Please design the pin that carries a chain sheave at the top of a lift mast. There are two per truck, so 300 a year.

All distances run along the pin from the sheave's middle. The sheave turns on two ball bearings of 30 mm bore, 16 wide, centred at 11 each side. Two fixed hangers, each 15 thick with holes of 30.3, stand from 21 to 36 on either side. On the outer side a free-running plastic cable pulley, bore 30.2, follows from 37 to 53, and the pin must keep it on.

The chain loads the sheave with 16 kN. The pin itself needn't turn. It goes in from the inner side, where there is 200 mm of room. At full lift a carriage plate passes 65 out on the outer side. The mast works indoors, and a fitter must be able to draw the pin.

Bearings, hangers and pulley share one nominal bore, so the pin is plain at 29.98 mm and slides through all of them.

A head 38 across and 6 thick stops it against the inner hanger. A circlip at 53.3 holds it at the other end and keeps the pulley on with 1.3 of play. The pin ends at 58.3, which clears the passing plate by 6.7. Taking off one ring lets the fitter draw it.

Each bearing passes on 8 kN, 17.5 mm from the middle of its hanger. The moment is 140 N·m, and 140,000 / 2,650 = 53 MPa. The groove lies outside the hangers, where the sheave's load doesn't bend the pin.

A plainer steel would carry that. I choose 42CrMo4 for margin against chain shocks and wear in the loose hanger holes. The pin is turned from bar and blackened, since paint would spoil the sliding fit.

The part in OpenSCAD (millimetres):

```openscad
/* Sheave pin. */

$fn = 96;

CLIP_30 = [28.6, 1.5];  // DIN 471: groove, thick
B6206 = [30, 62, 16];
CHAIN_Y = 150;
SHEAVE_W = 38;
HANGER_T = 15;
PULLEY_W = 16;
SHEAVE_SHIM_T = 1.5;
SHEAVE_PLAY = 1;  // end play between the welded and coated hangers
HANGER_Y = (SHEAVE_W + SHEAVE_PLAY) / 2 + SHEAVE_SHIM_T;
PULLEY_Y = CHAIN_Y + HANGER_Y + HANGER_T + 1 + PULLEY_W / 2;

PIN_HEAD = -HANGER_Y - HANGER_T;
PIN_CLIP = PULLEY_Y - CHAIN_Y + PULLEY_W / 2 + 0.3;
PIN_END = PIN_CLIP + 5;
HEAD_T = 6;
HEAD_R = 38 / 2;
PIN_R = (B6206[0] - 0.02) / 2;
CHAMFER = 1;

// Corners (radius, z) of a circlip's groove that begins at z.
function clip_groove(r, z, clip) = [
    [r, z],
    [clip[0] / 2, z],
    [clip[0] / 2, z + clip[1] + 0.1],
    [r, z + clip[1] + 0.1]
];

module sheave_pin() {
    rotate_extrude()
        polygon(concat(
            [
                [0, PIN_HEAD - HEAD_T],
                [HEAD_R - CHAMFER, PIN_HEAD - HEAD_T],
                [HEAD_R, PIN_HEAD - HEAD_T + CHAMFER],
                [HEAD_R, PIN_HEAD],
                [PIN_R, PIN_HEAD]
            ],
            clip_groove(PIN_R, PIN_CLIP, CLIP_30),
            [
                [PIN_R, PIN_END - CHAMFER],
                [PIN_R - CHAMFER, PIN_END],
                [0, PIN_END]
            ]
        ));
}

sheave_pin();
```
